Building wires, solid copper of 0.40 to 0.64 mm, are punched into this contact with their insulation on, and it must cut through to the copper, hold it for years and carry 1.5 A into a circuit board. The board is 1.6 mm thick with plated slots of 2 x 1 mm, round-ended, at 3.81 mm pitch; above its surface a plastic pocket gives 3.3 x 0.5 mm of room up to 6.5 mm and 3.0 x 0.6 mm beyond, and the wire comes to rest with its centre about 8.2 mm up. Below the board 1.5 mm is free for the tail and its solder. The contact must stay put in the board until it is soldered, and the tool's blow must not load the solder; 11,520,000 are needed a year.

A flat fork does the whole job in one stamping, so at this volume it comes from a progressive die, on a reel. It is 0.4 mm phosphor bronze, springy and tinned for soldering.

The slot is 0.32 mm wide, narrower than the thinnest copper and still 0.8 of the sheet's thickness, which a punch can stand. It opens to 1.1 mm at the mouth to lead the wire in. Its root lies 4.2 mm above the board with 0.15 mm radii, so the wire sits 4 mm up short, stiff tines. The thickest wire will probably set them slightly; that needs a test.

The body is 3.2 mm wide, and its shoulders stand on the board and take the terminal's share of the blow. The tail is 2.02 x 0.4 = 0.81 mm², or 1.9 A/mm² at 1.5 A. At that thickness the round-ended slot is only 1.92 mm long, so the tail's corners bite by about 0.05 mm a side. A 1.95 mm tail would bite by only 0.02 mm. That is too little to hold it for soldering in every board: plated slots commonly vary by 0.1 mm, and one that much over size would leave it 0.07 mm of play. Even the 2.02 mm tail would be just loose in such a slot, so the board's designer is asked to order the slots to ±0.05 mm, as for pressed-in pins. The bite is then 0.02 to 0.08 mm a side. The deeper bites cut through the plating at the corners, and in the tightest slots, 1.95 mm long, across the tail's whole edge, which bites by 0.035 mm even at its middle. The slot's long sides stay plated for the solder.

The model, in CadQuery:

```python
"""IDC terminal. Stitched into the board from the reel; the corners of its tail grip a plated slot, held to 0.05 mm either way, until it is soldered."""

import cadquery as cq

PLAY = 0.1
TAIL_OUT = 0.9
BLADE_T, BLADE_W, BLADE_H, TINES_W, GRIP_W, GRIP_ROOT, GRIP_R = 0.4, 3.2, 10.8, 2, 0.32, 4.2, 0.15
MOUTH_W, MOUTH_H, STEM_W, STEM_LEAD = 1.1, 0.9, 2.02, 0.5
BOARD_T = 1.6


def blade_outline():
    """Half of a terminal, from its tail's tip to its slot's root; y = 0 is the shoulder that stands on the board."""
    tail = -BOARD_T - TAIL_OUT
    return [((STEM_W - STEM_LEAD) / 2, tail), (STEM_W / 2, tail + STEM_LEAD), (STEM_W / 2, 0), (BLADE_W / 2, 0), (BLADE_W / 2, GRIP_ROOT),
            (TINES_W / 2, BLADE_H), (MOUTH_W / 2, BLADE_H), (GRIP_W / 2, BLADE_H - MOUTH_H), (GRIP_W / 2, GRIP_ROOT)]


half = blade_outline()
terminal = (
    cq.Workplane("XY")
    .workplane(offset=-BLADE_T / 2)
    .polyline(half + [(-x, y) for x, y in reversed(half)])
    .close()
    .extrude(BLADE_T)
    .edges("|Z")
    .edges(cq.selectors.BoxSelector((-GRIP_W, GRIP_ROOT - PLAY, -BLADE_T), (GRIP_W, GRIP_ROOT + PLAY, BLADE_T)))
    .fillet(GRIP_R)
)

result = terminal
```
